- Drives the tilt of a desktop globe from a micro servo.
- Datum: the end of the servo's spline, on its axis; the gear's back lies in this plane.
- Mates with a gear of 35 teeth, module 1.6, 20° pressure angle, 3 mm thick, at 56 mm centres with its back in the same plane. Both must turn through the same angle.
- Takes the servo's nylon cross horn: arms 30 and 17 mm long overall, 4 mm wide and 1.4 mm thick, on a 7 mm hub. The arms lie in front of the datum plane, and the hub reaches 3 mm behind it.
- An M2.5 screw enters the spline from the front.
- A fixed wall, open round the hub, stands 0.5 mm behind the gear.
- 0.18 N m at stall, over 180°; dry room, in plain view.
- The workshop has a router, a lathe and plastic printers that lay a 0.6 mm line. 50 a year.

Equal angles at 56 mm centres mean the same 35 teeth of module 1.6, which come out 59.2 mm across. The tooth load at stall is only 0.18 N m / 28 mm = 6.4 N, so printed PETG will do, and a tooth about 2.4 mm thick is four printed lines wide.

The teeth are thinned for 0.3 mm of backlash in the pair. That is 0.6° of play, and it leaves room for the errors of printed flanks.

With a wall 0.5 mm behind, the horn's arms can't stand proud. They lie in a 1.4 mm pocket in the gear's back, with 0.15 mm round them for epoxy, and carry the torque. The gear is 3 mm thick like its mate, so 1.6 mm remains under the screw's head. It is printed on its outer face, which gives a clean front and leaves the pocket open upward. The screw hole is 2.7 mm.

The model, in CadQuery:

```python
"""Tilt servo gear."""

import math
import cadquery as cq

HORN_HUB_D = 7
HORN_T = 1.4
HORN_LONG, HORN_SHORT, HORN_ARM_W = 30, 17, 4  # cross horn
HORN_PLAY = 0.15  # round the horn in its pocket, filled with epoxy
HORN_SCREW_CLEAR = 2.7
PRESSURE_ANGLE, TILT_BACKLASH = 20, 0.3
TILT_MODULE = 1.6
TILT_TEETH = 35
TILT_GEAR_T = 3


def gear_outline(module, teeth, backlash, shift=0, addendum=1):
    """Involute spur teeth, the first on +x."""
    alpha = math.radians(PRESSURE_ANGLE)
    pitch_r = module * teeth / 2
    base_r, root_r, tip_r = pitch_r * math.cos(alpha), pitch_r + module * (shift - 1.25), pitch_r + module * (shift + addendum)
    thickness = module * (math.pi / 2 + 2 * shift * math.tan(alpha)) - backlash / 2

    def half_angle(r):
        roll = math.acos(min(base_r / r, 1))
        return thickness / (2 * pitch_r) + math.tan(alpha) - alpha - math.tan(roll) + roll

    def polar(r, angle):
        return r * math.cos(angle), r * math.sin(angle)

    radii = [root_r + (tip_r - root_r) * k / 6 for k in range(7)]
    step, root = 2 * math.pi / teeth, half_angle(root_r)
    outline = cq.Workplane("XY").moveTo(*polar(root_r, -root))
    for at in (k * step for k in range(teeth)):
        rising = [polar(r, at - half_angle(r)) for r in radii]
        falling = [polar(r, at + half_angle(r)) for r in reversed(radii)]
        outline = (
            outline.spline(rising[1:], includeCurrent=True)
            .threePointArc(polar(tip_r, at), falling[0])
            .spline(falling[1:], includeCurrent=True)
            .threePointArc(polar(root_r, at + step / 2), polar(root_r, at + step - root))
        )
    return outline.close()


def horn_outline(play=0):
    width = HORN_ARM_W + 2 * play
    return (
        cq.Sketch()
        .circle(HORN_HUB_D / 2 + play)
        .slot(HORN_LONG - HORN_ARM_W, width)
        .slot(HORN_SHORT - HORN_ARM_W, width, angle=90)
        .clean()
    )


outline = gear_outline(TILT_MODULE, TILT_TEETH, TILT_BACKLASH)
thickness = TILT_GEAR_T

horn_pocket = cq.Workplane("XY").placeSketch(horn_outline(HORN_PLAY)).extrude(HORN_T)
screw_hole = cq.Workplane("XY").circle(HORN_SCREW_CLEAR / 2).extrude(thickness)

result = outline.extrude(thickness).cut(horn_pocket).cut(screw_hole)
```
